After a trip, a breaker's latch must be drawn back over its catch. This spring does that. Positions are from the centre of the pin that carries the spring, with the latch at rest; Y runs toward the latch, Z to the front.

- Carrying pin: 3 mm in diameter, running across the mechanism.
- Reaction: a second 3 mm pin, parallel to it, at (-1, 6).
- Latch: pivot at (8, 1). The spring presses on the back of its tongue at (6.7, -7.2), in the mechanism's middle plane. The tongue is 6.5 mm wide.
- Force on the tongue at rest: at least 2.5 N. On each trip the latch swings 18° toward the spring.
- Side plates stand 9.7 mm either side of the middle plane.
- 40,000 a year, never adjusted after assembly.

Two parallel pins and a swinging tongue suit a torsion spring. The coil sits on one pin, one leg hooks behind the other pin, and the second leg lies on the tongue. Both legs are straight, so the wire needs no end forms.

The wire is 0.7 mm and the coil 3.7 mm inside, which leaves room round the 3 mm pin as the spring winds tighter. Five turns at a pitch of 0.8 mm take up about 4.7 mm of width. They give roughly 0.57 N mm a degree.

The spring is wound 50° short of its fitted angle, so at rest it holds 0.57 x 50 = 29 N mm. On a 9.6 mm leg that is 3.0 N at the tongue. Fewer turns would make the force climb faster over the latch's 18°. After coiling, the wire is stress relieved.

The spring can't hold itself along its pin. On a bare pin it would slide 5.3 mm one way and 9.3 mm the other between the side plates, and after 3.6 mm its leg would be off the tongue and no longer return the latch. So the pin's designer is asked for two loose spacer sleeves on the pin, 3.2 mm inside and 5 mm outside: one 9 mm long on the side of the tongue's leg, and one 5 mm long on the other. They leave the spring 19.4 - 4.7 - 14 = 0.7 mm of play, which keeps its leg on the tongue.

The model, in CadQuery:

```python
"""Latch spring."""

import math
import cadquery as cq


def turned(point, angle, about=(0, 0)):
    """A point of a lever, given from its pivot, once the lever has turned by angle and its pivot lies at about."""
    c, s = math.cos(math.radians(angle)), math.sin(math.radians(angle))
    return (about[0] + c * point[0] - s * point[1], about[1] + s * point[0] + c * point[1])


def heading(a, b):
    return math.degrees(math.atan2(b[1] - a[1], b[0] - a[0]))


def grazing(a, b, r):
    """The heading from a that passes b at the distance r, on its left if r is positive."""
    return heading(a, b) + math.degrees(math.asin(r / math.dist(a, b)))


PIN_D = 3
LATCH_AT = (-22.5, 47)
LATCH_T = 1.2
LATCH_FACE = -2.9
LATCH_REST = 23.5
COIL_PIN_AT, TIE_PIN_AT = (-30.5, 46), (-31.5, 52)
LATCH_WIRE = 0.7
LATCH_COIL_R = 2.2
LATCH_COILS = 5
LATCH_PITCH = 0.8
LATCH_LEG_AT = turned((LATCH_FACE - LATCH_T - LATCH_WIRE / 2, -7), LATCH_REST, LATCH_AT)
LATCH_LEGS = [(grazing(COIL_PIN_AT, LATCH_LEG_AT, -LATCH_COIL_R), round(math.sqrt(math.dist(COIL_PIN_AT, LATCH_LEG_AT)**2 - LATCH_COIL_R**2), 1)),
              (grazing(COIL_PIN_AT, TIE_PIN_AT, LATCH_COIL_R + (PIN_D + LATCH_WIRE) / 2), 6.5)]  # heading and length, on the latch and behind the tie pin
LATCH_WINDING = 360 * LATCH_COILS + LATCH_LEGS[1][0] - LATCH_LEGS[0][0] - 180


def latch_spring_path():
    """About its pin, from the tip that lies on the middle of the latch's tongue."""
    (down, first), (up, second) = LATCH_LEGS
    length = LATCH_PITCH * LATCH_WINDING / 360
    plane = cq.Plane(origin=(0, 0, 0), xDir=(0, *turned((1, 0), down + 90)), normal=(1, 0, 0))
    coils = cq.Wire.makeHelix(LATCH_PITCH, length, LATCH_COIL_R).moved(cq.Location(plane)).Edges()[0]
    start, end = coils.startPoint(), coils.endPoint()
    tip = start + cq.Vector(0, *turned((first, 0), down))
    tail = end + cq.Vector(0, *turned((second, 0), up))
    path = cq.Wire.assembleEdges([cq.Edge.makeLine(tip, start), coils, cq.Edge.makeLine(end, tail)])
    return path, tip, start - tip


path, tip, direction = latch_spring_path()
spring = (
    cq.Workplane(cq.Plane(origin=tip, xDir=(1, 0, 0), normal=direction))
    .circle(LATCH_WIRE / 2)
    .sweep(path, transition="transformed")
)

result = spring
```
